The last piece of an air-plasma torch, this one narrows the flow into a jet, is earthed through the tube it hangs on, and wears, so it must come off with one hand tool. Measured downward from the shoulder of that tube's 30 mm neck, a spigot of 23.95 mm diameter reaches 11.7 mm and has a 14 mm bore, and the tip may lie up to 30 mm down. About 30 L/min of air should leave at 30 to 50 m/s before heating, the metal reaches 150 °C, the operator should see where the jet lands, and we need 50 a year plus spares.

Flow fixes the orifice. At 4 mm its area is 12.6 mm², so 30 L/min leaves at 0.0005 / 0.0000126 = 40 m/s cold. A 118° cone leads into it from a 14 mm throat that continues the tube's bore, and the last 4 mm are straight.

I turn it from stainless 303, which stands the heat, machines well and conducts to earth without plating. Tip and orifice are cut on the bar, then throat and socket from the other end.

The socket is 24 mm wide, 0.05 mm more than the spigot, and 12 mm deep. The spigot ends 0.3 mm short of its floor, so the nozzle always seats on the neck's shoulder. A single M4 set screw, 7 mm below that shoulder, holds it, so a hex key is enough to change it. The 33 mm outside diameter gives that screw 4.5 mm of wall.

Below the socket the body steps down to a 20 mm tip, 9 mm long, which keeps the view of the work open. The whole nozzle is 25 mm long.

The part in CadQuery (millimetres):

```python
"""Nozzle. Its tip is at z = 0 and z runs upward; the shoulder of the tube's neck is at z = 25."""

from math import radians, tan
import cadquery as cq

TIP_D, TIP_L, NOZZLE_D, NOZZLE_L, NOZZLE_SCREW_Z = 20, 9, 33, 25, 18
ORIFICE_D, THROAT_D, THROAT_Z, SPIGOT_D, SPIGOT_Z = 4, 14, 7, 24, 13


def turned(profile):
    """A piece turned about z from a profile of (diameter, z)."""
    points = [(d / 2, z) for d, z in profile]
    return cq.Workplane("XZ").polyline(points).close().revolve(360, (0, 0, 0), (0, 1, 0))


cone = (THROAT_D - ORIFICE_D) / 2 / tan(radians(59))
nozzle = turned([(TIP_D - 2, 0), (TIP_D, 1), (TIP_D, TIP_L), (NOZZLE_D - 3, TIP_L), (NOZZLE_D, TIP_L + 1.5), (NOZZLE_D, NOZZLE_L),
                 (SPIGOT_D, NOZZLE_L), (SPIGOT_D, SPIGOT_Z), (THROAT_D, SPIGOT_Z), (THROAT_D, THROAT_Z), (ORIFICE_D, THROAT_Z - cone), (ORIFICE_D, 0)])
nozzle = nozzle.copyWorkplane(cq.Workplane("XZ", origin=(0, -NOZZLE_D / 2, NOZZLE_SCREW_Z))).hole(4, 8)

result = nozzle
```
